Design the beam that lies across the floor of a trolley's welded steel chassis and takes the front castors' load back into it. Datum: the chassis centre line, the floor's top, and the beam's rear plane.

1. Against the rear plane stand two posts at x ±50 mm and four upright plates at ±68 and ±116 mm.
2. From its front face an arm runs forward at x ±130 mm. Each castor pushes up with 450 N, as far as 108.5 mm ahead of the rear plane.
3. Two wheel housings screw down on it with M4 at x ±84 and ±120 mm, 12.5 mm ahead of the rear plane. Their feet sit 25.5 mm above the floor.
4. A motor driver begins 28.5 mm ahead of the rear plane. The floor's side flanges are 351 mm apart.
5. Yearly need: 300.

Twist governs here. With the beam's axis 12.5 mm ahead of the rear plane, 450 N acts on a lever of 96 mm, or 43 N m. In a closed 25 x 25 x 2 mm tube that makes 43,000 / (2 x 23² x 2) = 20 MPa, if the beam carries it alone. An open channel of the same size and wall would see about 450 MPa and yield.

So it is S235 square tube, sawn to 340 mm, which leaves 5.5 mm to the flange at each end. The flat faces take the posts, plates and arms for welding. Four 6 mm holes go through the top wall only, for M4 blind rivet nuts, because nobody can hold a nut inside a closed tube. Their 0.5 mm heads bring the seats to 25.5 mm.

The part in CadQuery (millimetres):

```python
"""Cross beam, drawn about the middle of its axis, which lies 12.5 mm ahead of the rear plane and 12.5 mm above the floor's top.
x points to the right, y forward and z up."""

import cadquery as cq

SIDES = (-1, 1)  # left, right
RIVET_HOLE = 6


def both(*points):
    """Each point on the left and on the right."""
    return [(side * x, *rest) for x, *rest in points for side in SIDES]


POST = 25
POST_WALL = 2
TUBE_R = 3
BEAM_L = 340
HOUSING_SCREW_X = (84, 120)


def box_section(length, w, h, wall):
    outer = cq.Workplane("XY").box(length, w, h).edges("|X").fillet(TUBE_R)
    inner = (
        cq.Workplane("XY")
        .box(length, w - 2 * wall, h - 2 * wall)
        .edges("|X")
        .fillet(TUBE_R - wall)
    )
    return outer.cut(inner)


beam = (
    box_section(BEAM_L, POST, POST, POST_WALL)
    .copyWorkplane(cq.Workplane("XY", origin=(0, 0, POST / 2)))
    .pushPoints(both(*[(x, 0) for x in HOUSING_SCREW_X]))
    .hole(RIVET_HOLE, POST_WALL)
)

result = beam
```
